- Gives a robot vacuum's wheel its grip on hard floor, carpet and door sills.
- Datum: wheel axis and the middle plane of the tread.
- The robot's ride height needs 68 mm across the tread.
- Hub: an ABS drum of radius 29.6 in the middle plane, tapering 0.6° to both sides, 10.5 mm long on the inner side and 9 on the outer. Twelve keys stand on it, 5 mm wide, 6 long and 0.9 high.
- A fender on the gear case surrounds part of the wheel at radius 35.3. Past the fender's end, the case's motor sleeve comes within 35.1 mm of the wheel axis, level with the tyre's inner edge.
- Load 15 N. The drive can pull 25 N at the tread, and the tyre may slip on the floor but not on the hub.
- Dust and hair. 200,000 a year.

The tyre must not turn on its hub at 25 N, so it is moulded straight over it, in a TPE of 65 Shore A that bonds to ABS. The melt flows round the twelve keys, which hold it even where the bond fails. That also saves gluing or stretching on 200,000 tyres.

It is 18 mm wide, 9 to each side of the middle plane, and 4.4 mm thick. Each side has a row of 36 lugs, 2.3 mm deep, to bite on carpet and sill edges. The grooves narrow from 3.8 mm at the tread to 2.4 at the floor, so the lugs are thicker at the root and the grooves shed dirt. At least 1.1 mm of TPE is left over the keys.

The rows are half a pitch apart. On hard floor the stretch without any lug then shrinks from 3.8 to 0.8 mm, and the wheel rolls more smoothly. The mould parts between the rows, and each row tapers 0.6° away from there. The fender is 1.3 mm away or more, and the motor sleeve 1.2 or more.

CAD program (CadQuery, mm):

```python
"""Tyre. The wheel turns about z; z = 0 is the inner end of the hub's drum, and the middle plane of the tread is at z = 10.5."""

import math
import cadquery as cq

DEEP_DRAFT = 0.6
SHORT_DRAFT = 2
WALL = 2
TYRE_R, TYRE_Z, TYRE_W = 34, 1.5, 18
TYRE_MID_Z = TYRE_Z + TYRE_W / 2
LUGS, LUG_DEPTH, GROOVE_W, GROOVE_FLOOR_W, GROOVE_R = 36, 2.3, 3.8, 2.4, 1
HUB_R = 29.5
RIM_KEYS, RIM_KEY_W, RIM_KEY_L, RIM_KEY_H = 12, 5, 6, 0.9  # buried in the tyre, which they hold round the rim and both ways across it


def lean(height, angle):
    return height * math.tan(math.radians(angle))


def ring_of(tool, count, start_angle=0):
    """Copies of a tool, evenly turned about the z axis."""
    shape = tool.val()
    return (
        cq.Workplane("XY")
        .polarArray(0, start_angle, 360, count)
        .eachpoint(lambda loc: shape.moved(loc), useLocalCoordinates=True)
    )


rim_r = HUB_R + lean(TYRE_W / 2, DEEP_DRAFT)
key = (
    cq.Workplane("XY", origin=(rim_r + RIM_KEY_H - WALL / 2, 0, TYRE_MID_Z))
    .rect(WALL, RIM_KEY_W)
    .extrude(RIM_KEY_L / 2, taper=SHORT_DRAFT)
)

floor, beyond, flare = TYRE_R - LUG_DEPTH, TYRE_R + LUG_DEPTH, 2 * GROOVE_W - GROOVE_FLOOR_W
groove_plan = (
    cq.Sketch()
    .polygon([
        (floor, GROOVE_FLOOR_W / 2),
        (floor, -GROOVE_FLOOR_W / 2),
        (beyond, -flare / 2),
        (beyond, flare / 2),
        (floor, GROOVE_FLOOR_W / 2),
    ])
    .vertices("<X")
    .fillet(GROOVE_R)
    .reset()
)
# the grooves widen from the middle plane toward the tyre's edge
groove = (
    cq.Workplane("XY", origin=(0, 0, TYRE_MID_Z))
    .placeSketch(groove_plan)
    .extrude(TYRE_W / 2, taper=-DEEP_DRAFT)
)


def half_tyre(stagger):
    """The tyre from its middle plane up, with one row of lugs."""
    return (
        cq.Workplane("XZ", origin=(0, 0, TYRE_MID_Z))
        .polyline([
            (rim_r, 0),
            (TYRE_R, 0),
            (TYRE_R - lean(TYRE_W / 2, DEEP_DRAFT), TYRE_W / 2),
            (HUB_R, TYRE_W / 2),
        ])
        .close()
        .revolve(360, (0, 0), (0, 1))
        .cut(ring_of(key, RIM_KEYS))
        .cut(ring_of(groove, LUGS, stagger * 360 / LUGS))
    )


tyre = half_tyre(0.5).union(half_tyre(0).mirror("XY", (0, 0, TYRE_MID_Z)))

result = tyre
```
